Elbow and wrist of a small wafer-handling arm each end in an 8 mm post with an M4 thread, whose end lies 0.3 mm below the face of the stack to be clamped: a 688 bearing's inner ring, about 10.5 mm across, at the wrist, and a pulley at the elbow. One design of part must let a countersunk M4 screw at 2 Nm clamp either stack without touching the bearing's shield. At the wrist it stands in a 13 mm hole through the blade, with a cover plate 3.5 mm above the stack, and neither part nor screw may reach that plate. With two in each robot, 120 are needed a year.

An M4 screw at 2 Nm pulls with about 2/(0.2 x 0.004) = 2.5 kN, and all of it must reach a ring little more than 1 mm wide. The washer therefore starts with a 10.4 mm step, 0.5 mm high, which stays on the inner ring. Over the 8 mm post the contact is 35 mm², so the pressure is about 72 MPa, which stainless 303 bears.

Above the step it widens to 12 mm, which gives the countersink a strong rim and still clears the 13 mm hole. The total height of 3 mm takes the whole M4 head flush and leaves 0.5 mm under the cover plate.

It is turned and countersunk from bar, and the clamping face is cut last so that it runs true.

The part in build123d (millimetres):

```python
"""Joint washer."""

from build123d import *

CLEARANCE = {2.5: 2.9, 3: 3.4, 4: 4.5, 5: 5.5, 6: 6.6}
SUNK_HEAD = 2.24
RING_STEP = 0.5  # keeps what clamps an inner ring off the bearing's shield
POST_NECK_D = 10.4
POST_THREAD = 4
JOINT_WASHER_D = 12
JOINT_WASHER_T = 3
DOWN = (Align.CENTER, Align.CENTER, Align.MAX)
CUT = Mode.SUBTRACT
CENTRE = [(0, 0)]


def on_z(z, spots=CENTRE, way=1):
    return [Location(Plane((x, y, z), x_dir=(1, 0, 0), z_dir=(0, 0, way))) for x, y in spots]


def holes(places, d, depth):
    with Locations(*places):
        Cylinder(d / 2, depth, align=DOWN, mode=CUT)


def countersunk(places, m, depth):
    holes(places, CLEARANCE[m], depth)
    with Locations(*places):
        Cone(m / 2, SUNK_HEAD * m / 2, (SUNK_HEAD - 1) * m / 2, align=DOWN, mode=CUT)


def turned(start, steps, lead=0.3):
    """A round body along z from start, through steps (diameter, up to z), with a lead-in at both ends."""
    points, z = [], start
    for d, end in steps:
        points += [(d / 2, z), (d / 2, end)]
        z = end
    first, last = points[0][0], points[-1][0]
    if lead:
        points = [(first - lead, start), (first, start + lead), *points[1:-1], (last, z - lead), (last - lead, z)]
    with BuildSketch(Plane.XZ) as section:
        Polygon((0, start), *points, (0, z), align=None)
    revolve(section.sketch, Axis.Z)


with BuildPart() as part:
    turned(0, [(POST_NECK_D, RING_STEP), (JOINT_WASHER_D, JOINT_WASHER_T)], 0)
    countersunk(on_z(JOINT_WASHER_T), POST_THREAD, JOINT_WASHER_T)

result = part.part
```
